Two jaws of each gripper carry a small switch target that the user shifts with a hex key. This is the screw that shifts it; 800 a year are needed.

Distances run along the screw's own axis from the gripper's centre, jaw open. The jaw's outer end is at 80 mm, and a 5 mm passage leads in from there to 52 mm. Behind it a plain 3.6 mm bore continues to 43 mm. A 2 mm cross pin, fitted after the screw, crosses that bore at 46.5 mm with its near side 1.2 mm off the axis.

The target has an M3 thread 7 mm long. Depending on the jaw, that thread lies anywhere between 52.5 and 76 mm. The screw must turn freely but not travel. The same 1.5 mm key also fits the target's clamping screw, so use that. It is turned by hand, a few times in its life, in grease and coolant mist.

Hand torque on an M3 thread asks little of the material, so free-cutting 11SMnPb30 is right. The spindle is turned and threaded from bar, parted off, broached for the key and blackened.

The inner end is a journal of 3.5 mm diameter and 8 mm length, which turns in the 3.6 mm bore. A neck in it, 2.2 mm in diameter and 2.1 mm wide, takes the cross pin. The pin clears the neck's floor by 0.1 mm and leaves the spindle about 0.3 mm of end play, which does no harm once the target is clamped.

The M3 part is 22 mm long, from 51.5 to 73.5 mm, with a 1.5 mm relief next to the journal. With the target at its outermost setting, about 4 mm of thread is still engaged. The 1.5 mm hex socket is 2 mm deep with a chamfered mouth, and it stays 6.5 mm inside the jaw's end.

CAD program (CadQuery, mm):

```python
"""Adjusting spindle. Its z = 0 is the journal's outer end, 51.5 mm from the gripper's centre, and z runs toward that centre."""

from math import cos, radians, sin, tan
import cadquery as cq

CARBIDE_POINT = 140
GUIDE_PLAY = 0.05
KEYWAY_X = 59
FINGER_PITCH = 25
FINGER_X = (KEYWAY_X - FINGER_PITCH / 2, KEYWAY_X + FINGER_PITCH / 2)
SPINDLE_X, SPINDLE_THREAD, SPINDLE_THREAD_L, SPINDLE_LEAD = 51.5, 3, 22, 0.4
SPINDLE_KEY, SPINDLE_SOCKET_L, SPINDLE_DRILL_L, SPINDLE_MOUTH = 1.5, 2, 2.8, 1.8  # takes the clamping screw's key
JOURNAL_BORE_D, JOURNAL_L, RELIEF_D, RELIEF_W = 3.6, 8, 2.3, 1.5
JOURNAL_D = JOURNAL_BORE_D - 2 * GUIDE_PLAY
SPINDLE_NECK_D = 2.2
SPINDLE_NECK_W = 2.1
ROLL_PIN_X = FINGER_X[0]  # the cross pin points at one of the jaw's M8 holes for its finger; driven on, it drops in there and frees the spindle
SPINDLE_NECK_AT = SPINDLE_X - ROLL_PIN_X


def turned(profile):
    """A solid of revolution about z from its (radius, z) corners."""
    return cq.Workplane("XZ").polyline(profile).close().revolve(360, (0, 0), (0, 1))


def point_length(d, point):
    return d / 2 * tan(radians(90 - point / 2))


def socket(key, bottom, depth):
    """A hexagon of `key` across flats, with a corner on +x, from z = bottom up."""
    corner = key / 2 / cos(radians(30))
    hexagon = [(corner * cos(radians(a)), corner * sin(radians(a))) for a in range(0, 360, 60)]
    return cq.Workplane("XY", origin=(0, 0, bottom)).polyline(hexagon).close().extrude(depth)


shank, journal, neck, lead = SPINDLE_THREAD / 2, JOURNAL_D / 2, SPINDLE_NECK_D / 2, SPINDLE_LEAD
low, high = SPINDLE_NECK_AT - SPINDLE_NECK_W / 2, SPINDLE_NECK_AT + SPINDLE_NECK_W / 2
body = turned([
    (0, -SPINDLE_THREAD_L), (shank - lead, -SPINDLE_THREAD_L), (shank, lead - SPINDLE_THREAD_L),
    (shank, -RELIEF_W), (RELIEF_D / 2, -RELIEF_W), (RELIEF_D / 2, 0), (journal, 0),
    (journal, low), (neck, low), (neck, high), (journal, high), (journal, JOURNAL_L), (0, JOURNAL_L)])

# the socket's drilled hole, with the drill's point and a 90 degree mouth
drill, mouth = SPINDLE_KEY / 2, SPINDLE_MOUTH / 2
drilled = turned([
    (0, 0), (mouth, 0), (drill, mouth - drill), (drill, SPINDLE_DRILL_L),
    (0, SPINDLE_DRILL_L + point_length(SPINDLE_KEY, CARBIDE_POINT))]).translate((0, 0, -SPINDLE_THREAD_L))

result = body.cut(drilled).cut(socket(SPINDLE_KEY, -SPINDLE_THREAD_L, SPINDLE_SOCKET_L))
```
